Each forearm of our toy robot carries a round badge that looks like a bolted joint cover. It doesn't turn. Two a toy, so 400,000 a year.

The badge sits on a flat, 17.3 mm wide, on the forearm's side. The wall there is 1.6 mm thick, and the seam between the forearm's two halves runs straight across it. A hole of 11.3 mm is centred on the seam, half in each shell. At one side, also on the seam, a notch 2.3 mm wide reaches out to a radius of 6.7 mm. Behind the flat 6 mm is free; in front, keep within 5 mm.

The badge goes in as the halves close. It has to stay on if a child gets a grip and pulls with 90 N.

Since the halves close round the hole, the badge can be a button that the wall itself holds, with no glue. It is an ABS moulding.

The face is 17 mm across and 3.2 mm high. Behind it an 11 mm stub passes through the wall, then a 13.2 mm flange spreads inside. The groove between them is 1.8 mm wide for the 1.6 mm wall, so the halves close without pinching. The flange is 1.2 mm thick. A 90 N pull shears about 41 mm² at its root, only 2.2 MPa.

A 2 mm wide lug in the groove fits the notch and keeps the badge from turning. The stub is hollow from behind, to avoid a thick lump that would sink. On the face, a raised ring and four shallow 1.6 mm holes suggest the bolts. The groove needs two slides in the mould.

CAD program (CadQuery, mm):

```python
"""Forearm disc. Along z, standing on its seat."""

import cadquery as cq

ARM_DISC_D = 17
ARM_DISC_STUB_D = 11
ARM_DISC_GROOVE, ARM_DISC_LUG = 1.8, 2

r, stub = ARM_DISC_D / 2, ARM_DISC_STUB_D / 2

profile = [
    (0, 3.2), (3, 3.2), (3.1, 2.5), (3.9, 2.5), (4, 3), (5.2, 3), (5.4, 2), (r - 0.1, 1.7), (r, 0),
    (stub, 0), (stub, -ARM_DISC_GROOVE),
    (stub + 1.1, -ARM_DISC_GROOVE), (stub + 1.05, -ARM_DISC_GROOVE - 1.2),
    (stub - 1.2, -ARM_DISC_GROOVE - 1.2), (stub - 1.35, 1.1), (0, 1.1),
]
disc = cq.Workplane("XZ").polyline(profile).close().revolve(360, (0, 0), (0, 1))
disc = disc.edges("%CIRCLE").filter(lambda e: round(e.radius(), 3) in (3, 5.2)).fillet(0.4)
disc = disc.edges("%CIRCLE").filter(lambda e: abs(e.radius() - (r - 0.1)) < 0.001).fillet(0.6)

lug = (
    cq.Workplane("XY", origin=(stub + 0.25, 0, 0.1))
    .rect(1.5, ARM_DISC_LUG)
    .extrude(-ARM_DISC_GROOVE - 0.2)
)
disc = disc.union(lug)  # against turning

holes = (
    cq.Workplane("XY", origin=(0, 0, 1.3))
    .polarArray(6.9, 45, 360, 4)
    .circle(0.8)
    .extrude(2)
)

result = disc.cut(holes)
```
